This part closes the back of a twin mains socket block and holds it in a panel against a plug's 50 N pull. We need 100,000 a year. It lies beside live metal.

Depths run back from the panel's face; x, y from the block's centre. Panel: 2.5 thick, opening 43.4 × 84.4. Socket axes: y ±20.5. The block's body ends at 17.5 and takes 2.9 × 32 screws at x ±15.5, 10 deep.

Live strips lie at 39.5, on x ∓6.7. Body pins, 1.8 across, pass through them at (−6.7, −5.6), (−6.7, 35.4) and the opposite points. Tabs 4.8 wide leave backwards at (−6.7, 39.3), (6.7, −39.3) and, for earth, (7.1, 38). The earth strip's back lies at 18.3, and needs a support beside its tab for when a lead is pulled off.

A shutter rocks on each axis at 25.3; its 2.7 axle reaches 4.5 further. Its noses, 6.2 wide, end 17.3 out with undersides at 24.6. Shut, they point to 135° and 315°, counted from x toward y, and they open by turning 39° further that way. A shutter tipped 4° by one pin must be blocked. Behind, 42 is free.

Snapping in, blocking a tipped shutter and trapping the strips all fall to one moulding. It is a tub of PC V0, walls 1.5, floor 2, parted at its rim with no undercuts.

Four arms, 7 wide and 1.5 thick, flare from the rim to behind the panel. Passing the opening bends each by 1.5 at its tip, or 1.5 × 1.5 × 1.5 / 14.6² = 1.6% strain. While the panel's edge still presses nearer the root, the strain is higher, which is to be tested. Each tip has four flat steps, 0.2 apart in depth. The arm springs out until one fits, which takes up moulding scatter, and a flat step does not slide off under a pull.

A post, 6.4 across, carries each shutter and guides its axle. Beneath each nose is a curved wall with two heights. A level nose clears the high part by 0.45. A tipped nose can dip 17.3 × tan 4° = 1.2, so it meets the step and stops.

The screw heads sit in 2 deep wells, which keeps them within the 42.

The part in FreeCAD (millimetres):

```python
"""Outlet cover. z = 0 is the panel's face and +z points to the front, so the brief's depths are negative z."""

import FreeCAD as App
import Part
from FreeCAD import Vector
from math import asin, copysign, cos, radians, sin, tan

WALL = 2.5
DRAFT = 0.6
SLOPE = tan(radians(DRAFT))
BLOCK_R = 4
FLANGE_T = 2
SOCKET_PITCH = 41
SOCKET_TURN = 135
RECESS_H = 17.5
PIN_R = 9.5
RIVET_R = (12, -10)
CUP_D = 43
CUP_WALL = 1.5
CUP_FLOOR = 2
RECESS_Z = FLANGE_T - RECESS_H
UNDER_Z = RECESS_Z - CUP_FLOOR
COVER_Z = RECESS_Z - 24
COVER_SCREW_X = 15.5
COVER_SCREW_WELL = 6.2
CLIP_Y = 33.5
CLIP_W = 7
CLIP_OUT = 1.7
CLIP_STEPS = (0.5, 0.3, 0.1, -0.1)  # how far each step of a clip's tip lies behind the panel, from the outside in
EARTH_T = 0.8
TAB_W = 4.8
HOLD_Y = 8.2
HOLD_D = 2
CONTACT_TAB_Y = 32.6
EARTH_TAB_Y = 38
SHUTTER_TURN = 39
SHUTTER_ROCK = 4
RIDGE_R = 0.7
SHUTTER_Z = UNDER_Z - EARTH_T - 6.3
AXLE_PIN = 2.7
CATCH_R = (15.5, 17.3)
CATCH_GAP = 0.45
SOCKET_Y = (-SOCKET_PITCH / 2, SOCKET_PITCH / 2)
PIN_XY = PIN_R * sin(radians(SOCKET_TURN))


def block(x0, x1, y0, y1, z0, z1):
    corner = Vector(min(x0, x1), min(y0, y1), min(z0, z1))
    return Part.makeBox(abs(x1 - x0), abs(y1 - y0), abs(z1 - z0), corner)


def pin(x, y, d, z0, z1):
    return Part.makeCylinder(d / 2, z1 - z0, Vector(x, y, z0))


def cone(x, y, r0, r1, z0, z1):
    direction = Vector(0, 0, copysign(1, z1 - z0))
    return Part.makeCone(r0, r1, abs(z1 - z0), Vector(x, y, z0), direction)


def boss(x, y, d, root, tip):
    """A drafted round, d across at its tip."""
    return cone(x, y, d / 2 + abs(tip - root) * SLOPE, d / 2, root, tip)


def point(x, y, d, base, tip):
    """A lead-in: a cone that narrows from d across at its base, 35 degrees a side."""
    return cone(x, y, d / 2, d / 2 - 0.7 * abs(tip - base), base, tip)


def frustum(x, y, w0, l0, w1, l1, z0, z1):
    """A block that goes from w0 by l0 at z0 to w1 by l1 at z1."""
    wedge = Part.makeWedge(-w0 / 2, 0, -l0 / 2, -l1 / 2, -w1 / 2, w0 / 2, z1 - z0, l0 / 2, l1 / 2, w1 / 2)
    return wedge.rotated(Vector(0, 0, 0), Vector(1, 0, 0), 90).translated(Vector(x, y, z0))


def rib(x, y, w, l, root, tip):
    """A drafted block, w by l at its tip, that stands up from its root."""
    grow = 2 * (tip - root) * SLOPE
    return frustum(x, y, w + grow, l + grow, w, l, root, tip)


def hold_points():
    return [(-side * PIN_XY, side * (PIN_XY + y + HOLD_Y)) for side in (1, -1) for y in SOCKET_Y]


COVER_RIM = UNDER_Z - 0.1


def cover_body(inset, z):
    height = COVER_RIM - z
    r1 = BLOCK_R - inset  # corner radius at the rim
    r0 = r1 - height * SLOPE  # and at the floor
    x = CUP_D / 2 - BLOCK_R
    y = (CUP_D + SOCKET_PITCH) / 2 - BLOCK_R
    across = frustum(0, 0, 2 * (x + r0), 2 * y, 2 * (x + r1), 2 * y, z, COVER_RIM)
    along = frustum(0, 0, 2 * x, 2 * (y + r0), 2 * x, 2 * (y + r1), z, COVER_RIM)
    quarter = Part.makeCone(r0, r1, height, Vector(0, 0, 0), Vector(0, 0, 1), 90)
    corners = [
        quarter.rotated(Vector(0, 0, 0), Vector(0, 0, 1), turn).translated(Vector(cx, cy, z))
        for turn, cx, cy in ((0, x, y), (90, -x, y), (180, -x, -y), (270, x, -y))
    ]
    body = across.multiFuse([along] + corners).removeSplitter()
    floor = min(body.Faces, key=lambda face: face.CenterOfMass.z)
    return body.makeFillet(2.2 - inset, floor.Edges)


def clips(root, steps=CLIP_STEPS):
    """Four arms that flare from the cover's rim and spring out behind the panel, until a step of their tips presses on its edge; root is their thickness."""
    x = CUP_D / 2
    tip = [(x + CLIP_OUT - (k + end) * root / len(steps), -WALL - gap) for k, gap in enumerate(steps) for end in (0, 1)]
    outline = [(x - root, COVER_RIM), (x, COVER_RIM), *tip, (x - root, COVER_RIM)]
    profile = Part.makePolygon([Vector(px, CLIP_Y - CLIP_W / 2, pz) for px, pz in outline])
    arm = Part.Face(profile).extrude(Vector(0, CLIP_W, 0))
    pair = [arm, arm.mirror(Vector(0, 0, 0), Vector(1, 0, 0))]
    return pair + [a.mirror(Vector(0, 0, 0), Vector(0, 1, 0)) for a in pair]


def catch_outline(y, z, a0, a1, grow):
    """The outline of a catch at height z, with every side moved out by grow."""
    inner, outer = CATCH_R[0] - grow, CATCH_R[1] + grow

    def at(r, a, side=0):
        turn = radians(SOCKET_TURN + a) + side * asin(grow / r)
        return Vector(r * cos(turn), y + r * sin(turn), z)

    middle = (a0 + a1) / 2
    p0, p1 = at(outer, a0, -1), at(outer, a1, 1)
    p2, p3 = at(inner, a1, 1), at(inner, a0, -1)
    return Part.Wire([
        Part.Arc(p0, at(outer, middle), p1).toShape(),
        Part.LineSegment(p1, p2).toShape(),
        Part.Arc(p2, at(inner, middle), p3).toShape(),
        Part.LineSegment(p3, p0).toShape(),
    ])


def catch(a0, a1, top, y):
    """A curved wall on the cover's floor, under the shutter's nose, from angle a0 to a1."""
    height = top - COVER_Z
    foot = catch_outline(y, COVER_Z, a0, a1, height * SLOPE)
    return Part.makeLoft([foot, catch_outline(y, top, a0, a1, 0)], True, True)


EARTH_TAB = (-RIVET_R[1] * sin(radians(SOCKET_TURN)), EARTH_TAB_Y)
OUTLET_TABS = {"L": (-PIN_XY, PIN_XY + CONTACT_TAB_Y), "N": (PIN_XY, -PIN_XY - CONTACT_TAB_Y), "PE": EARTH_TAB}

back, bearing, dip = COVER_Z - CUP_FLOOR, SHUTTER_Z - RIDGE_R, CATCH_R[1] * tan(radians(SHUTTER_ROCK))
seat = COVER_SCREW_WELL + 2 * CUP_WALL
part = cover_body(0, back).cut(cover_body(CUP_WALL, COVER_Z)).multiFuse(clips(CUP_WALL))
for y in SOCKET_Y:
    part = (
        part.fuse(boss(0, y, 6.4, COVER_Z, bearing))  # the shutter rocks on this post, and its axle turns in it
        .cut(boss(0, y, AXLE_PIN + 0.1, bearing, COVER_Z))
        .cut(point(0, y, 4.2, bearing, bearing - 1))
    )
    for turn in (0, 180):  # a nose that dips on to the low step is stopped by the high one
        part = part.fuse(catch(turn - 1, turn + 14, SHUTTER_Z - dip - 0.05, y))
        part = part.fuse(catch(turn + 13.5, turn + 13.5 + SHUTTER_TURN, SHUTTER_Z - CATCH_GAP, y))
part = part.fuse(boss(EARTH_TAB[0], EARTH_TAB_Y - 4.6, 3.5, COVER_Z, UNDER_Z - EARTH_T - 0.1))  # backs the earth tab when its lead is pulled off
for x in (-COVER_SCREW_X, COVER_SCREW_X):  # the heads are sunk through the floor, to stay within the free depth of 42
    part = (
        part.fuse(boss(x, 0, 6, COVER_Z, UNDER_Z))
        .fuse(rib(x, 0, seat, seat, COVER_Z, COVER_Z + CUP_FLOOR))
        .cut(boss(x, 0, 3.2, UNDER_Z, back))
        .cut(boss(x, 0, COVER_SCREW_WELL, back, COVER_Z))
    )
for x, y in hold_points():
    part = part.cut(pin(x, y, HOLD_D + 0.2, back, COVER_Z))
    part = part.cut(point(x, y, HOLD_D + 1.2, COVER_Z, COVER_Z - 0.8))
for x, y in OUTLET_TABS.values():
    part = part.cut(
        block(x - TAB_W / 2 - 0.4, x + TAB_W / 2 + 0.4, y - copysign(1.8, y), y + copysign(0.6, y), back, COVER_Z)
    )

result = part.removeSplitter()
Part.show(result)
```
